Before each session, students trim a swimming robot by adding or removing thin steel washers at its lowest point. Design what holds them there.

The datum is the lower end of a brass bush in the robot's body. It has an M4 x 0.7 thread, 9.5 mm deep and blind. The washers are 16 mm across with 4.5 mm holes, and the stack against the bush's end is between 0.5 and 5.5 mm thick. It has to be drawn up tight at both extremes, with at least one thread diameter inside the bush.

The part also connects the electronics to the tank water, at under 1 mA, so its surface must stay bare and clean in fresh tap water for years. It may reach 7 mm below the stack. Only a small screwdriver is at hand. Weight is welcome this low down. We build ten a year.

One screw has to suit every stack from 0.5 to 5.5 mm. With 9.5 mm under the shoulder, it enters the bush by 9 mm at the thinnest, 0.5 mm short of the thread's end, and by 4 mm at the thickest, which is one diameter.

Stainless 316 stays clean in tap water without a coating, so the bare metal can serve as the electrode, and it adds weight where it is wanted. I turn it from bar, since ten a year need no special tool.

The head is 7.5 mm across and 5 mm high, with a foot of 8.5 mm over its last 1.5 mm. Its shoulder overlaps the 4.5 mm washer holes by 1.5 mm all round. A relief, 2.9 mm in diameter and 1.5 mm long, lets the threading tool run out, so the shoulder seats flat. The tip has a 0.5 mm chamfer to start the thread. A slot 1 mm wide and 1 mm deep across the foot takes the screwdriver.

CAD program (CadQuery, mm):

```python
"""Ballast stud, thread upward. z = 0 is its shoulder, which lies below the bush's end by the thickness of the stack."""

import cadquery as cq

THREAD_D = 4
STUD_D, STUD_H, STUD_FOOT_D, STUD_FOOT_H, STUD_EDGE = 7.5, 5, 8.5, 1.5, 0.3
STUD_THREAD_L, RELIEF_D, RELIEF_L, STUD_TIP, SLOT_W, SLOT_DEPTH = 9.5, 2.9, 1.5, 0.5, 1, 1

stud = (
    cq.Workplane("XY", origin=(0, 0, -STUD_H))
    .circle(STUD_FOOT_D / 2)
    .extrude(STUD_FOOT_H)
    .edges("%CIRCLE")
    .chamfer(STUD_EDGE)
    .faces(">Z")
    .workplane()
    .circle(STUD_D / 2)
    .extrude(STUD_H - STUD_FOOT_H)
    .faces(">Z")
    .workplane()
    .circle(RELIEF_D / 2)
    .extrude(RELIEF_L)
    .faces(">Z")
    .workplane()
    .circle(THREAD_D / 2)
    .extrude(STUD_THREAD_L - RELIEF_L)
    .faces(">Z")
    .edges()
    .chamfer(STUD_TIP)
)

slot = cq.Workplane("XY", origin=(0, 0, -STUD_H)).box(2 * STUD_FOOT_D, SLOT_W, 2 * SLOT_DEPTH)
stud = stud.cut(slot)  # for the screwdriver

result = stud
```
